In a phone stand's clamp this jaw swings 13° on a 3 mm steel tube and presses a phone, 7 to 9 mm thick, against a second jaw with up to 19 N, 12.8 mm above the tube. From the tube's middle, with the phone's side as "behind": the second jaw has lugs on the tube at 18.9 to 22.1 mm each side and, when shut, a stop face 3.9 mm behind the tube and 3.0 to 4.7 mm above it; the body has cheeks 51 mm apart, with a rib on each that rubs the rubber's ends (49.9 mm between the ribs, 4.5 mm or more from the tube's middle), a trough of 7.4 mm radius under the tube and a deck 7.1 mm from it, on which the folded jaw lies. Two torsion springs, 5.7 mm across with 1.1 mm legs 7.8 mm apart along the tube, sit round the tube at ±12.6 mm; soft rubber, 50.4 mm wide and 20.6 mm high outside, is added later, and the phone's edge stands on it at 5.6 mm. We need 30,000 a year.

Toughness and a good black surface both count here, so I mould it in PC-ABS with a fine texture.

The outer face is flat, 7 mm from the tube, and runs into a round root of the same radius. It therefore lies on the deck when folded and turns in the trough. The wall is 1.7 mm. At the slot's floor 19 N bends it with about 152 N mm, or 8 MPa over the 40.8 mm panel. Round the panel a flange is sunk by 0.65 mm for the rubber.

The floor's top is at 4.8 mm, which leaves 0.8 mm of rubber under the phone. Its edge shuts on the other jaw's stop face. The lugs rise to 3.74 mm there, so a plain underside, at 3.66 mm, would meet them first and stop the jaw about 1° early. I therefore cut the underside back over the lugs, by 0.28 mm at the edge. That clears them by 0.2 mm, as much as the play in both jaws' bores can take up, and leaves 0.8 mm of floor. The rubber's designer is asked to keep this relief free of rubber.

Hubs at both ends, outside the lugs, take the tube in 3.2 mm bores. Inside the root, a fork holds one leg of each spring, and a cradle keeps each coil in line until the tube is pushed through. Two skids, 0.2 mm high, land in the trough first when the upright clamp is pushed down. Shut and leaned back by 22°, it lands on the other jaw's root first.

CAD program (build123d, mm):

```python
"""Front jaw."""

import functools
import math
from build123d import *

TOE_IN = 3  # degrees that each shut jaw leans toward the other
ROOT_R = 7
JAW_HALF, JAW_TIP, JAW_CORNER_R = 25.2, 20.6, 3  # the rim's outline, from the hinge
ARCH_R = 36.5  # folded, the arch follows the body's round outer wall
PANEL_HALF, PANEL_TIP, PANEL_CORNER_R = 20.4, 18.2, 4
BEVEL_W, BEVEL_DEEP = 1, 0.4  # along the panel's arch
SLOT_FLOOR = 5.6
HUB_FACE_R = 4  # the hard disc in each end of the root
JAW_WALL, LINER, RIM_COVER, RIM_EDGE = 1.7, 0.7, 0.65, 0.9  # hard wall; rubber inside it, over it and round it
FLARE_Z, FLARE_ANGLE, FLARE_SKIN = 17.2, 26, 0.55  # the mouth opens from here to 10.4 across
FLOOR_UNDER, FLOOR_SKIN, FLOOR_BACK = 3.6, 0.8, 3.9
SKIRT_END = 0.45  # the skirts end this short of the root's lowest line and meet at full opening
HUB_R, HUB_IN, HUB_OUT = 5.1, 22.4, 25.35  # the front jaw's end hubs
LUG_R, RELIEF_IN, RELIEF_PLAY = 3.2, 18.5, 0.2  # the floor is cut back over the rear jaw's lugs, from here out to the hubs
BORE_OFF = 0.08  # the bores lie this far toward each jaw's face, since the springs take up their play
CRADLE_T, CRADLE_PLAY = 1.2, 0.1  # ribs that hold the jaw springs' coils on the hinge line until the pin is in
FORK_W, FORK_GAP, FORK_MOUTH, FORK_TOP, FORK_DEEP = 3.3, 1.4, 2.2, -3, 1.2  # each leg of a jaw spring lies in a fork
SKID_X, SKID_W, SKID_H, SKID_START = 7.4, 0.8, 0.2, 17  # ribs under the root; their start in degrees
JAW_PIN_D = 3
JAW_SPRING_WIRE, JAW_SPRING_R, JAW_SPRING_PITCH, JAW_SPRING_TURNS = 1.1, 2.3, 1.2, 6.5
JAW_SPRING_X = 12.6
DRAFT = 0.75  # degrees, on bosses and ribs
PLAY = 0.1  # a side, between mouldings
LEAD_IN = 0.3


def sin(degrees):
    return math.sin(math.radians(degrees))


def cos(degrees):
    return math.cos(math.radians(degrees))


def tan(degrees):
    return math.tan(math.radians(degrees))


UP = (Align.CENTER, Align.CENTER, Align.MIN)
JAW_INSIDE, JAW_END = ROOT_R - JAW_WALL, JAW_HALF - RIM_EDGE - PLAY
JAW_SPRING_WRAP = 360 * JAW_SPRING_TURNS - 2 * TOE_IN
JAW_SPRING_L = JAW_SPRING_PITCH * JAW_SPRING_WRAP / 360


def below(radius, degrees):
    """A point of the side view, so many degrees from straight down toward the slot's side."""
    return radius * sin(degrees), -radius * cos(degrees)


def arch_prism(half, tip, corner, y, way):
    """A jaw's arched outline on the plane at y, drawn along way (+1 or -1) with draft."""
    with BuildPart() as prism:
        with BuildSketch(Plane.XZ.offset(-y)) as front:
            with Locations((0, JAW_TIP - ARCH_R)):
                Circle(ARCH_R - JAW_TIP + tip)
            with Locations((0, -ROOT_R - 1)):
                Rectangle(2 * half, 2 * JAW_TIP, align=(Align.CENTER, Align.MIN), mode=Mode.INTERSECT)
            fillet(front.vertices().group_by(Axis.Y)[-1], corner)
        extrude(amount=-way * 2 * ROOT_R, taper=DRAFT)
    return prism.part


def jay(radius, back=-SKIRT_END):
    """All that lies inside a flat face and the round root under it, as far as y = back."""
    with BuildPart() as body:
        with BuildSketch(Plane.YZ):
            Circle(radius)
            Rectangle(2 * radius, JAW_TIP + 2, align=(Align.CENTER, Align.MIN))
            with Locations((back, 0)):
                Rectangle(2 * ROOT_R, 4 * JAW_TIP, align=(Align.MIN, Align.CENTER), mode=Mode.SUBTRACT)
        extrude(amount=JAW_HALF + 1, both=True)
    return body.part


def arch_bevel(tip, y, wide, deep):
    """The ring that takes a bevel off an arch's edge on the face at y; deep runs along +y."""
    r = ARCH_R - JAW_TIP + tip
    with BuildPart() as ring:
        with BuildSketch(Plane.YZ):
            with Locations((y, JAW_TIP - ARCH_R)):
                Polygon((-deep / 2, r - 1.5 * wide), (1.5 * deep, r + wide / 2), (-deep / 2, r + wide / 2), align=None)
        revolve(axis=Axis((0, 0, JAW_TIP - ARCH_R), (0, 1, 0)), revolution_arc=55)
        mirror(about=Plane.YZ)
    return ring.part


def flare(sunk=0):
    """What the mouth's ramp takes off the inside of a jaw; sunk by the rubber's skin, what it takes off the hard wall."""
    y, run = LINER - JAW_INSIDE - sunk / cos(FLARE_ANGLE), JAW_TIP - FLARE_Z + 1
    with BuildPart() as wedge:
        with BuildSketch(Plane.YZ):
            with Locations((y, FLARE_Z)):
                Polygon((2 * tan(FLARE_ANGLE), -2), (2 * tan(FLARE_ANGLE), run), (-run * tan(FLARE_ANGLE), run), align=None)
        extrude(amount=JAW_HALF, both=True)
    return wedge.part


def web(side, x0, x1):
    """A wall across a jaw with that side view, from x0 to x1 on the hinge line; its flanks have draft."""
    reach = ROOT_R + 1
    lean = reach * tan(DRAFT)
    with BuildPart() as wall:
        extrude(side, amount=JAW_HALF + 2, both=True)
        with BuildSketch():
            Polygon((x0 - lean, -reach), (x1 + lean, -reach), (x1 - lean, reach), (x0 + lean, reach), align=None)
        extrude(amount=JAW_TIP, both=True, mode=Mode.INTERSECT)
    return wall.part


@functools.cache
def jaw_blade():
    """What both jaws share: the panel with its quarter of the root, and the flange that the rim covers."""
    with BuildPart() as flange:
        add(jay(ROOT_R - RIM_COVER))
        add(arch_prism(JAW_HALF - RIM_EDGE, JAW_TIP - RIM_EDGE, JAW_CORNER_R - RIM_EDGE, 0, -1), mode=Mode.INTERSECT)
        split(bisect_by=Plane.XY.offset(PANEL_TIP), keep=Keep.BOTTOM)  # the lip above is rubber alone
    with BuildPart() as blade:
        add(jay(ROOT_R))
        add(arch_prism(PANEL_HALF, PANEL_TIP, PANEL_CORNER_R, 0, -1), mode=Mode.INTERSECT)
        add(arch_bevel(PANEL_TIP, -ROOT_R, BEVEL_W, BEVEL_DEEP), mode=Mode.SUBTRACT)
        add(flange.part)
        add([jay(JAW_INSIDE, 1), flare(FLARE_SKIN)], mode=Mode.SUBTRACT)
    return blade.part


def root_rib(back, top, clear_r=0):
    """The side view of a rib that fills the root from the wall to y = back, up to that height, and keeps clear_r off the hinge line."""
    with BuildSketch(Plane.YZ) as side:
        Circle(JAW_INSIDE + 0.2)
        Rectangle(JAW_INSIDE + 0.2, ROOT_R, align=(Align.MAX, Align.MIN))
        Polygon((-ROOT_R, -ROOT_R), (back, -ROOT_R), (back, top), (-ROOT_R, top), align=None, mode=Mode.INTERSECT)
        if clear_r:
            Circle(clear_r, mode=Mode.SUBTRACT)
    return side.sketch


def spring_seats(top):
    """For each jaw spring: a bed with a fork for this jaw's leg, and a cradle at the coil's other end, which the other leg drives this way."""
    coil_r = JAW_SPRING_R + JAW_SPRING_WIRE / 2
    with BuildPart() as seats:
        for x in (-JAW_SPRING_X, JAW_SPRING_X):
            leg, turn = x + JAW_SPRING_L / 2, x - JAW_SPRING_L / 2 + JAW_SPRING_PITCH / 2
            add(web(root_rib(FORK_DEEP - coil_r, FORK_TOP), leg - FORK_W / 2, leg + FORK_W / 2))
            with BuildSketch(Plane.XZ.offset(coil_r)):
                with Locations((leg, FORK_TOP)):
                    Polygon((0, 0), (0, -JAW_INSIDE), (FORK_GAP / 2, -JAW_INSIDE), (FORK_GAP / 2, -0.6), (FORK_MOUTH / 2, 0), align=None)
                    Polygon((0, 0), (-FORK_MOUTH / 2, 0), (-FORK_GAP / 2, -0.6), (-FORK_GAP / 2, -JAW_INSIDE), (0, -JAW_INSIDE), align=None)
            extrude(amount=-2 * FORK_DEEP, mode=Mode.SUBTRACT)
            add(web(root_rib(-coil_r, top), leg - FORK_GAP / 2, leg + FORK_GAP / 2))
            add(web(root_rib(-SKIRT_END, top, coil_r + CRADLE_PLAY), turn - CRADLE_T / 2, turn + CRADLE_T / 2))
    return seats.part


def pin_bores(d, x0, x1):
    """The jaw pin's bore through the knuckle at each end, with a lead-in outside."""
    with Locations(Location((0, -BORE_OFF, 0), (0, 90, 0)), Location((0, -BORE_OFF, 0), (0, -90, 0))):
        with Locations((0, 0, x0 - 0.2)):
            Cylinder(d / 2, x1 - x0 + 0.4, align=UP, mode=Mode.SUBTRACT)
        with Locations((0, 0, x1 - LEAD_IN)):
            Cone(d / 2, d / 2 + 2 * LEAD_IN, 2 * LEAD_IN, align=UP, mode=Mode.SUBTRACT)


def slot_floor(top):
    """The side view of the slot's floor up to that height, with draft."""
    thin = (JAW_INSIDE + FLOOR_BACK) * tan(DRAFT)
    with BuildSketch(Plane.YZ) as side:
        Polygon((-JAW_INSIDE, FLOOR_UNDER - thin / 2), (FLOOR_BACK, FLOOR_UNDER + thin / 2), (FLOOR_BACK, top - thin / 2), (-JAW_INSIDE, top + thin / 2), align=None)
    return side.sketch


@functools.cache
def make_front_jaw():
    with BuildSketch(Plane.YZ) as hub:
        Circle(HUB_R)
        with Locations((0, FLOOR_UNDER + 0.1)):
            Rectangle(2 * HUB_R, HUB_R, align=(Align.CENTER, Align.MIN), mode=Mode.SUBTRACT)
    with BuildPart() as end:  # the hub and its wall
        add(web(hub.sketch + root_rib(-SKIRT_END, FLOOR_UNDER + 0.1), HUB_IN, HUB_OUT + 1))
        with Locations((JAW_END, 0, 0)):
            Box(ROOT_R, 3 * ROOT_R, 3 * ROOT_R, align=(Align.MIN, Align.CENTER, Align.CENTER), mode=Mode.SUBTRACT)
        with BuildSketch(Plane.YZ.offset(HUB_OUT)):
            Circle(HUB_FACE_R)
        extrude(amount=JAW_END - HUB_OUT)
        mirror(about=Plane.YZ)
    with BuildSketch(Plane.YZ) as skid:
        Circle(ROOT_R + SKID_H)
        Circle(ROOT_R - 0.5, mode=Mode.SUBTRACT)
        Polygon((-SKIRT_END, 0), (below(ROOT_R, -SKID_START)[0], 0), (below(ROOT_R, -SKID_START)[0], -2 * ROOT_R), (-SKIRT_END, -2 * ROOT_R), align=None, mode=Mode.INTERSECT)
    slope = 2 * (TOE_IN + DRAFT)  # of the lugs' tops, when the jaws are shut
    under = (LUG_R + RELIEF_PLAY) / cos(slope)
    with BuildSketch(Plane.YZ) as wedge:
        Polygon((-ROOT_R, under), (0, under), (-ROOT_R, under + ROOT_R * tan(slope)), align=None)
    relief = web(wedge.sketch, RELIEF_IN, HUB_IN).mirror(Plane.XZ)  # mirrored, so that it widens toward the floor's edge
    with BuildPart() as jaw:
        add(jaw_blade())
        extrude(slot_floor(SLOT_FLOOR - FLOOR_SKIN), amount=JAW_END, both=True)
        add([end.part, spring_seats(FLOOR_UNDER + 0.1)])
        add([relief, relief.mirror(Plane.YZ)], mode=Mode.SUBTRACT)
        for side in (-1, 1):  # skids: they land in the trough when the upright clamp is pushed down
            extrude(Pos(side * SKID_X, 0, 0) * skid.sketch, amount=SKID_W / 2, both=True)
        pin_bores(JAW_PIN_D + 2 * PLAY, HUB_IN, HUB_OUT)
    return jaw.part


result = make_front_jaw()
```
